A spacer between the right handle of a guided tool and the switch box next to it. It keeps the hand clear of the box.

- Fills the 22 mm between the box's flat side and the handle's flange, which is 44 mm across.
- An M10 screw through the middle clamps everything with about 27 kN.
- The handle has a centring pilot of 19.9 mm diameter, 3 mm long, which must locate in this part.
- The box's nearest edge is 20 mm from the screw's axis, and nothing should stick out past it.
- The handle is earthed through this joint, so the part must conduct.
- 20 a year; touched by hands.

Conducting and standing 27 kN both point to metal, and a round part with a hole is quickest turned from aluminium bar.

I make it 40 mm across, the most that the box's edge allows. It then stays inside the handle's 44 mm flange. The screw hole is 11 mm. A 20 mm recess, 4 mm deep, takes the handle's pilot with 1 mm to spare, so the flange and not the pilot carries the clamping force.

The recessed end has the smaller contact face, about 790 mm² after its chamfers. That gives 27,000 / 790 = 34 MPa, which is low for 6061. The outer edges get 1 mm chamfers because fingers touch them. The ring is anodised red; its end faces stay bare for the earth path.

The model, in CadQuery:

```python
"""Handle ring."""

import cadquery as cq

CLEAR = {2.5: 2.7, 3: 3.4, 4: 4.5, 5: 5.5, 6: 6.6, 8: 9, 10: 11, 12: 13}
EDGE = 0.5  # lead-in chamfers
HOLDER_W = 58
RIGHT_ROOT = 85
SPACER_D, PILOT_D, PILOT_L = 40, 20, 3
BOX_T = 34

length = RIGHT_ROOT - HOLDER_W / 2 - BOX_T

ring = (
    cq.Workplane("XY")
    .circle(SPACER_D / 2)
    .circle(CLEAR[10] / 2)
    .extrude(length)
    .edges("%CIRCLE")
    .chamfer(1)
    .faces(">Z")
    .workplane()
    .hole(PILOT_D, PILOT_L + 1)
    .faces(">Z")
    .edges(cq.selectors.RadiusNthSelector(0))
    .chamfer(EDGE)
)

result = ring
```
